- Keeps four metal blades upright and evenly spaced on a toy's circuit board, during soldering and afterwards.
- Datum: the board's top, at the middle of the row.
- Blades stand at x = ±0.85 and ±2.55 mm. Their tails are 0.6 × 0.5 mm and go through the board. At z = 2.6 mm each widens to 1.2 mm along the row.
- The blades are pressed in from above before soldering, and must not fall out when the board is handled.
- A plug pushes the blades down and may rock them.
- The housing's floor passes over it at z = 4.2 mm.
- It sees soldering heat through the tails.
- 200,000 a year.

Soldering heat rules out ABS. I use PBT with 30 % glass, which keeps its shape near hot tails and moulds small holes accurately.

The block is 7.6 × 2.6 mm and 2.6 mm high, so the blades' shoulders land on its top and the plug's push goes through it into the board. That leaves 1.6 mm under the housing's floor. Its width gives it a foot against rocking.

Each hole is 0.57 × 0.5 mm. The tail is 0.03 mm wider, which holds it until it is soldered. Between the holes stands 1.13 mm of plastic, and nearly 1 mm at the ends. The tails press along the row, so the walls beside each hole, 1.05 mm on either side, take the pull. Even at 150 MPa, where the plastic under the tails gives way, that is 150 × 0.5 / 2.1 = 36 MPa against a strength of some 130, so the press doesn't split the block. The mould parts at the foot, and four core pins form the holes. Only the outside has draft, because tapered holes would grip the tails at one end and let them lean.

The model, in CadQuery:

```python
"""Port header. Keeps a port's blades upright, square and evenly spaced while they are soldered."""

import cadquery as cq

DRAFT = 0.6

CONTACT_PITCH, CONTACT_T = 1.7, 0.5
CONTACTS = [(i - 1.5) * CONTACT_PITCH for i in range(4)]
BLADE_TAIL = 0.6
HEADER, HEADER_TIGHT = (7.6, 2.6, 2.6), 0.03  # a port's four blades are pressed into one carrier up to their shoulders

header = (
    cq.Workplane("XY")
    .rect(*HEADER[:2])
    .extrude(HEADER[2], taper=DRAFT)
    .pushPoints([(x, 0) for x in CONTACTS])
    .rect(BLADE_TAIL - HEADER_TIGHT, CONTACT_T)
    .cutBlind(HEADER[2])
)

result = header
```
